The thigh of a powered leg is a steel tube that hangs from a round hub on the hip axis. The joint between them bends back and forth at every step, and needs a pair of stiffeners behind it.

- Hub: 70 mm diameter, 45 mm long, centred on the hip axis (the datum).
- Thigh: tube 35 mm wide, 30 mm deep, 4 mm wall, with its rear face 15 mm behind the axis.
- In front: a lug 8 mm thick, welded to the thigh's front face and to the hub, which also ends 80 mm below the axis.
- Moment: up to 245 N m fore and aft, reversing; a stride under a user of 100 kg swings it by about 170 N m in the tube.
- The stiffening must not end in an abrupt step on the tube.
- Two for each leg; 800 a year.

The tube is only 30 mm deep where it meets the hub. In front, the lug deepens that joint; behind, the tube's own weld would stand alone. A thin triangular plate on the rear face gives that joint more depth. Level with the hub's underside, it moves the rearmost steel from 15 to about 30 mm behind the axis.

It runs down to 80 mm below the axis. From there the tube carries on alone at 245,000 / 3,380 = 72 MPa. Both ways that is a swing of 145 MPa, and the weld at the plate's toe, good for about 71 MPa over two million swings, stands only 2,000,000 x (71 / 145)³ = 235,000 of them. Such peaks must stay rare. A stride swings the stress by 170,000 / 3,380 = 50 MPa, just under the 52 MPa or so at which such a weld begins to tire. But that limit holds only while no swing exceeds it. With even rare peaks above it, the strides tire the weld too, and alone would use it up in about 5,000,000 x (52 / 50)⁵ = 6,100,000. That margin is thin, so the weld goes right through and is ground smooth at the toe. The plate tapers to a toe only 3 mm high, so its stiffness fades out instead of stopping at a step.

At the top, an arc of 70 mm diameter fits the hub, and the plate follows it up to 20° below the horizontal. S235, 4 mm thick like the tube's wall, is cut by laser and welded to both.

The part in build123d (millimetres):

```python
"""Thigh gusset. About the hip axis; it stands on the thigh's rear face and runs into the hub."""

import math
from collections import namedtuple
from build123d import *

Tube = namedtuple("Tube", "w h wall r")  # width across, depth fore and aft, wall, outer corner radius


def polar(radius, degrees):
    return radius * math.cos(math.radians(degrees)), radius * math.sin(math.radians(degrees))


HUB_D = 70
THIGH_TUBE = Tube(35, 30, 4, 5)
GUSSET_T = 4
GUSSET_DROP = 80
GUSSET_TOE = 3
GUSSET_HEEL = 20


def outline(corners, plane=Plane.XY):
    """A face through corners (u, v); a corner (u, v, radius) is rounded."""
    with BuildSketch(plane) as face:
        Polygon(*(corner[:2] for corner in corners), align=None)
        for u, v, *radius in corners:
            if radius:
                fillet(face.vertices().sort_by_distance((u, v, 0))[0], radius[0])
    return face.sketch


def pierce(points, d, t):
    """Holes through a plate that lies on z = 0."""
    with Locations(*points):
        Hole(d / 2, t)


face = THIGH_TUBE.h / 2
with BuildPart() as gusset:
    extrude(outline([(face, -GUSSET_DROP), (face + GUSSET_TOE, -GUSSET_DROP), polar(HUB_D / 2 + GUSSET_TOE, -GUSSET_HEEL), polar(face / polar(1, GUSSET_HEEL)[0], -GUSSET_HEEL)]), GUSSET_T)
    pierce([(0, 0)], HUB_D, GUSSET_T)

result = gusset.part
```
